Hold a soldering iron upright on a small air slide. The iron's barrel is a steel tube, Ø14, and its height must be adjustable when the tip is set.

Datum: the barrel's axis, and the top of the 4 mm carrier plate you stand on, z = 0. The plate has 3.4 mm holes at (−13, 4) and (−13, −7), open from below, and lets the barrel through. The barrel's top is at z 43 and the tip at z −89. Users may push the tip sideways with 10 N, and it must not tilt.

A fixed flat wall passes 18.5 mm from the axis, square to the direction halfway between +x and −y. A driver can reach you from −y. The slide is tiny, so keep the weight down: under 80 g. The barrel gets warm here, not hot. One per machine, 300 machines a year.

A tip 89 mm below the support turns any play into a visible error, so the grip should be long. I make a block 43 mm high, the full length of barrel available, with a 14.1 mm bore right through.

Two M5 set screws at z 9 and 36 press the barrel against the far side of the bore, which takes up the 0.1 mm of play. Loosening them lets the barrel slide for height. With 10 N at the tip, the lower screw feels 10 × 125 / 27 = 46 N.

The block measures 30 × 21 mm. It has 5 mm of wall on the screws' side for their threads and 2 mm opposite. Its nearest corner stays within 17 mm of the axis, clear of the wall. Two M3 threads in the underside take the plate's screws.

Milled from 6061-T6, it weighs about 55 g. Warmth at this level does not harm the alloy.

CAD program (FreeCAD, mm):

```python
"""Iron holder."""

import FreeCAD as App
import Part
from FreeCAD import Vector

Y, Z = Vector(0, 1, 0), Vector(0, 0, 1)
PITCH = {2.5: 0.45, 3: 0.5, 4: 0.7, 5: 0.8, 6: 1.0, 8: 1.25, 9: 0.75, 10: 1.5, 12: 1.0}  # M9 and M12 are fine
TAP_DRILL = {2.5: 2.05, 3: 2.5, 4: 3.3, 5: 4.2, 6: 5.0, 8: 6.8, 9: 8.25, 10: 8.5, 12: 11}


def bore(places, into, d, depth):
    return [Part.makeCylinder(d / 2, depth, p, into) for p in places]


def tap(places, into, size, depth, blind=True):
    """Threaded holes; a blind one is drilled three pitches deeper."""
    holes = bore(places, into, size, depth)
    if blind:
        holes += bore(places, into, TAP_DRILL[size], depth + 3 * PITCH[size])
    return holes


HOLDER = (-18, 12, -12, 9)
HOLDER_HIGH = 43
HOLDER_SCREWS = [(-13, 4), (-13, -7)]
HOLDER_GRUBS = (9, 36)
IRON_BARREL = 14
IRON_SEAT = IRON_BARREL + 0.1  # for the tube as drawn

x0, x1, y0, y1 = HOLDER
part = Part.makeBox(x1 - x0, y1 - y0, HOLDER_HIGH, Vector(x0, y0, 0))
part = part.makeFillet(1, [e for e in part.Edges if e.BoundBox.ZLength > HOLDER_HIGH / 2])

holes = bore([Vector(0, 0, 0)], Z, IRON_SEAT, HOLDER_HIGH)
holes += tap([Vector(x, y, 0) for x, y in HOLDER_SCREWS], Z, 3, 7)
holes += tap([Vector(0, y0, z) for z in HOLDER_GRUBS], Y, 5, 7, blind=False)
holes += bore([Vector(-3, y0, 19.5)], Y, 2.5, 8)
holes += bore([Vector(x, y0, 3) for x in (-11, -7)], Y, 2.5, 2)
for hole in holes:
    part = part.cut(hole)

result = part.removeSplitter()
Part.show(result)
```
